A therapy glove needs a band at the wrist to hold it on and to take tugs on its air hose.

The band goes over a knit cuff 29 mm long. On the smallest wrist the cuff is a rounded shape 52 mm wide and 38 mm high, 145 mm round; the largest wrist adds about 50 mm. The band is sewn to the cuff under the wrist only. It must open on the back of the wrist, where a separate hook tab, sewn to the end on the little finger's side, crosses the opening and grips the other end.

The hose's tie-down is sewn to its side on the little finger's side, and a cloth flap is stitched across it underneath. Skin is sweaty. Fifty a year.

The tab has to grip anywhere along the far end to cover the range of wrists, so the whole band is loop tape and its outer face is the fastening. It is cut on the laser and set round a form of the wrist, so that it lies close on the cuff before it is sewn.

A width of 25 mm leaves 2 mm of the 29 mm cuff showing at each end, and gives the flap and the hose's tie-down a broad place for stitches. The tape is 1.5 mm thick.

On the smallest wrist the two ends nearly meet, with a 1 mm gap in the middle of the back. On the largest the gap opens to about 50 mm, and the tab bridges it. The band has no holes or buckle, so nothing hard presses on the wrist.

The model, in build123d:

```python
"""Wrist strap."""

import math
from collections import namedtuple
from build123d import *

CUFF_R = 16
CUFF_CORE = [(6.5, 3), (-6.5, 3), (-10, 0), (-6.5, -3), (6.5, -3), (10, 0)]
STRAP_W = 25
STRAP_T = 1.5
STRAP_GAP = 1


def spot(place, x=0, y=0, z=0):
    return (place * Pos(x, y, z)).position


def heading(place, x=0, y=0, z=0):
    return spot(place, x, y, z) - place.position


Run = namedtuple("Run", "length turn span")
Strap = namedtuple("Strap", "start heading radius thickness runs")


def core_sides(core):
    """For each side of a core: its start, its heading, its length, and the turn at its end."""
    sides = [Vector(*b) - Vector(*a) for a, b in zip(core, [*core[1:], core[0]])]
    headings = [math.degrees(math.atan2(side.Y, side.X)) for side in sides]
    return [(Vector(*a), way, side.length, (after - way) % 360) for a, side, way, after in zip(core, sides, headings, [*headings[1:], headings[0]])]


def turn_span(run, after):
    return max(run.span[0], after.span[0]), min(run.span[1], after.span[1])


def strap_start(strap):
    """X runs along the hand, Y along the strap and -Z outward."""
    return Pos(0, strap.start.X, strap.start.Y) * Rot(strap.heading, 0, 0)


def open_band(core, side, gap_at, radius, thickness, spans):
    """A strap all round a core, with its gap on one of the sides."""
    sides = core_sides(core)
    start, way, length, turn = sides[side]
    runs = [Run(*sides[k % len(sides)][2:], spans[k % len(sides)]) for k in range(side + 1, side + len(sides))]
    first, last = Run(length - gap_at - STRAP_GAP / 2, turn, spans[side]), Run(gap_at - STRAP_GAP / 2, 0, spans[side])
    return Strap(start + Vector(gap_at + STRAP_GAP / 2, 0).rotate(Axis.Z, way), way, radius, thickness, [first, *runs, last])


def wrist_strap():
    return open_band(CUFF_CORE, 0, CUFF_CORE[0][0], CUFF_R, STRAP_T, [(0, STRAP_W)] * len(CUFF_CORE))


strap = wrist_strap()

def section(span):
    with BuildSketch(Plane(place * Plane.XZ.location)) as across:
        with Locations((span[0], -strap.radius)):
            Rectangle(span[1] - span[0], strap.thickness, align=(Align.MIN, Align.MAX))
    return across.sketch

place = strap_start(strap)
with BuildPart() as band:
    for run, after in zip(strap.runs, [*strap.runs[1:], strap.runs[-1]]):
        if run.length:
            extrude(section(run.span), run.length, dir=heading(place, y=1))
            place *= Pos(0, run.length, 0)
        if run.turn:
            revolve(section(turn_span(run, after)), Axis(spot(place), (1, 0, 0)), run.turn)
            place *= Rot(run.turn, 0, 0)

result = band.part
```
